A 40 mm servo stands shaft down above the deck of a robot arm, and this part holds its face 29 mm up and leads its heat into the deck; x runs from the motor's axis toward the pulley it drives. The motor has a Ø30 pilot and two M4 screws on Ø46 at 135° and −45°, its Ø32 pulley drives a 9 mm belt at 10 mm height with a pull of 68 N, and one of the pulley's set screws faces −y at 20 mm height; a second belt passes underneath within y = ±22, rising 1 mm above the deck. Four M4 threads lie at x = −22.5 and −10.5, y = ±31, the belt needs ±2 mm of adjustment, the cover leaves ±39 mm and juts in beyond y = ±28 from x = 1 to 19, and 500 a year are needed.

Every cut across this bridge looks the same, so it is a 50 mm length of extruded 6063 hat section. The die is cheap, and milling is left only for soles, top, the outline of the feet, slots and holes.

Two 5 mm walls stand 41 mm apart, with more than 4 mm beside the pulley. They are also the heat path: 200 W/m K × 500 mm² over some 20 mm gives about 5 W/K, before the losses in feet and joints. The top is 6 mm thick, with a Ø30 seat for the pilot and two M4 threads.

The feet are 10 mm thick and 75 mm across. Slots 4.5 mm wide allow ±2 mm for tensioning. Ahead of x = −4 the feet are milled away, so they stay clear of the cover's bulges over the whole slide.

Below, a relief 52 mm wide and 3 mm high clears the second belt by 2 mm. The ends are open for the driving belt, and a 5 mm hole in the −y wall lets a key reach the set screw.

CAD program (CadQuery, mm):

```python
"""Lift motor mount."""

import math
import cadquery as cq


def polar(radius, angle, x=0):
    return x + radius * math.cos(math.radians(angle)), radius * math.sin(math.radians(angle))


def bolt_circle(diameter, count, start=0, x=0):
    return [polar(diameter / 2, start + 360 * k / count, x) for k in range(count)]


def both_sides(xs, y):
    return [(x, side * y) for x in xs for side in (-1, 1)]


CLEARANCE = {3: 3.4, 4: 4.5, 5: 5.5, 10: 11}  # ISO 273 medium
LEAD_IN = 0.5
SMALL_SERVO = dict(frame=40, ear=5, pilot=30, pilot_height=2.5, circle=46, screws=2, shaft=8, shaft_length=25, shoulder=3, rotor=19, encoder=24)
SMALL_MOTOR_HOLES = bolt_circle(SMALL_SERVO["circle"], SMALL_SERVO["screws"], 45)
MOUNT_MOTOR_HOLES = [(x, -y) for x, y in SMALL_MOTOR_HOLES]  # the motor stands on its head
LIFT_BELT = dict(teeth=85, width=9, first=30, second=40)
PULLEY_RIM, PULLEY_PLAY, PULLEY_HUB_LENGTH = 1.2, 1.3, 7.5
LIFT_MOUNT = dict(height=29, belt=10, inside=41, wall=5, ends=(-29, 21), feet=75, foot_x=-16.5, slots=62)
MOUNT_TOP, MOUNT_FOOT, MOUNT_FOOT_LENGTH, MOUNT_SLOT_PITCH, MOUNT_ROUND, BELT_SLIDE = 6, 10, 25, 12, 0.8, 4
MOUNT_WASTE, MOUNT_CORNER = (36, 20), 5.5
MOUNT_RELIEF, MOUNT_KEY_HOLE = (52, 3), 5  # the lift mount bridges the slow belt, and a key reaches its pulley through one wall
LIFT_SLOTS = both_sides([LIFT_MOUNT["foot_x"] + side * MOUNT_SLOT_PITCH / 2 for side in (-1, 1)], LIFT_MOUNT["slots"] / 2)


def mount_section(mount):
    """A hat from its end, with a relief."""
    inner, outer, toe = mount["inside"] / 2, mount["inside"] / 2 + mount["wall"], mount["feet"] / 2
    top, ceiling, (relief, rise) = mount["height"], mount["height"] - MOUNT_TOP, MOUNT_RELIEF
    heel = [(inner, rise), (relief / 2, rise), (relief / 2, 0)]
    side = [(inner, ceiling), *heel, (toe, 0), (toe, MOUNT_FOOT), (outer, MOUNT_FOOT), (outer, top)]
    return (
        cq.Workplane("YZ", origin=(mount["ends"][0], 0, 0))
        .polyline(side + [(-y, z) for y, z in side[::-1]])
        .close()
    )


def foot_waste(mount):
    """What is milled off the feet, so that they clear the cover's flutes over the whole slide."""
    (length, width), foot_x = MOUNT_WASTE, mount["foot_x"]
    x = foot_x - math.copysign(MOUNT_FOOT_LENGTH + length, foot_x) / 2
    return (
        cq.Workplane("XY")
        .pushPoints(both_sides([x], (mount["inside"] + width) / 2 + mount["wall"]))
        .rect(length, width)
        .extrude(MOUNT_FOOT + MOUNT_ROUND)
        .edges("|Z")
        .fillet(MOUNT_CORNER)
    )


def motor_mount(mount, slots):
    """It slides in its slots to tension the belt."""
    rear, front = mount["ends"]
    slot_cuts = (
        cq.Workplane("XY")
        .pushPoints(slots)
        .slot2D(BELT_SLIDE + CLEARANCE[4], CLEARANCE[4])
        .extrude(MOUNT_FOOT + MOUNT_ROUND)
    )
    return (
        mount_section(mount)
        .extrude(front - rear)
        # the soles and the top keep sharp edges
        .edges("|X and (not <Z) and (not >Z)")
        .fillet(MOUNT_ROUND)
        .cut(foot_waste(mount))
        .cut(slot_cuts)
        # a pilot bore with its lead-in
        .faces(">Z")
        .workplane(origin=(0, 0, 0))
        .cskHole(SMALL_SERVO["pilot"], SMALL_SERVO["pilot"] + 2 * LEAD_IN, 90, MOUNT_TOP)
        .faces(">Z")
        .workplane(origin=(0, 0, 0))
        .pushPoints(MOUNT_MOTOR_HOLES)
        .hole(4, MOUNT_TOP)
    )


def key_hole():
    """Where the lift pulley's second set screw is reached."""
    screw_z = (LIFT_BELT["width"] + PULLEY_PLAY + PULLEY_HUB_LENGTH) / 2 + PULLEY_RIM
    return cq.Workplane("XZ", origin=(0, -LIFT_MOUNT["inside"] / 2 - LIFT_MOUNT["wall"], LIFT_MOUNT["belt"] + screw_z))


mount = motor_mount(LIFT_MOUNT, LIFT_SLOTS).cut(
    key_hole().circle(MOUNT_KEY_HOLE / 2).extrude(-(LIFT_MOUNT["wall"] + 2 * MOUNT_ROUND))
)

result = mount
```
